The user's eye rests against this part of a pair of opera glasses, in the dark, with a brow pushing up to 50 N at worst. It holds a biconcave eye lens, 12 mm across with a 2 mm edge and a flat rim outside a 10 mm hollow, kept in by a ring 2.4 mm long with an M14 × 0.5 outside thread. It also screws onto a tube whose M14 × 0.5 spigot stands 2.6 mm out of a plate 21 mm across, and clamps that plate. The light leaving the lens is about 7 mm wide, no bright surface may face the eye, the two eyepieces are 65 mm apart, and 40,000 parts are needed a year.

The length adds up from the plate: 2.6 mm of spigot, 0.4 mm of gap, 2.4 mm of ring, 2 mm of lens and a 2 mm lip make 9.4 mm. Because ring and spigot share one thread, a single M14 × 0.5 cut serves both.

The lens drops in from the plate side onto the lip. Its seat is 12.1 mm, 0.1 mm wider than the glass, and a cone ahead of it leads the lens in. The lip's 10 mm opening clears the 7 mm beam and touches only the lens's flat rim. A brow's push goes through solid metal to the plate and never through the glass.

Outside, the cup flares from 19.2 mm at the plate to 24 mm at the eye, with the outer edge rounded 0.4 mm. A shallow dish, 21 mm wide and 1.4 mm deep, keeps the lens back from the face.

C360 brass turns and threads cleanly, and takes a chemical black that cuts reflections with hardly any thickness.

CAD program (CadQuery, mm):

```python
"""Eyecup. z runs from the rim at the eye, z = 0, to the face on the plate, z = 9.4."""

import cadquery as cq

FINE = 0.5  # pitch of the M14 thread
LEAD_IN = 0.35
CUP_D, CUP_NECK_D, CUP_L, CUP_EDGE = 24, 19.2, 9.4, 0.4
DISH_D, DISH_DEPTH, PUPIL_D, LIP = 21, 1.4, 10, 2
CUP_THREAD, EYE_SEAT_L = 14, 1
EYE_LENS_D = 12
SEAT_PLAY = 0.1
CUP_THREAD_Z = LIP + EYE_SEAT_L + LEAD_IN
CUP_OUT = [(CUP_D, 0), (CUP_NECK_D, CUP_L)]
CUP_IN = [(DISH_D, 0), (PUPIL_D, DISH_DEPTH), (PUPIL_D, LIP), (EYE_LENS_D + SEAT_PLAY, LIP), (EYE_LENS_D + SEAT_PLAY, LIP + EYE_SEAT_L - LEAD_IN),
          (CUP_THREAD - FINE, CUP_THREAD_Z), (CUP_THREAD, CUP_THREAD_Z), (CUP_THREAD, CUP_L)]

corners = CUP_OUT + CUP_IN[::-1]

result = (
    cq.Workplane("XZ")
    .polyline([(d / 2, z) for d, z in corners])
    .close()
    .revolve(360, (0, 0, 0), (0, 1, 0))
    .faces("<Z")
    .edges(cq.selectors.RadiusNthSelector(-1))
    .fillet(CUP_EDGE)
)
```
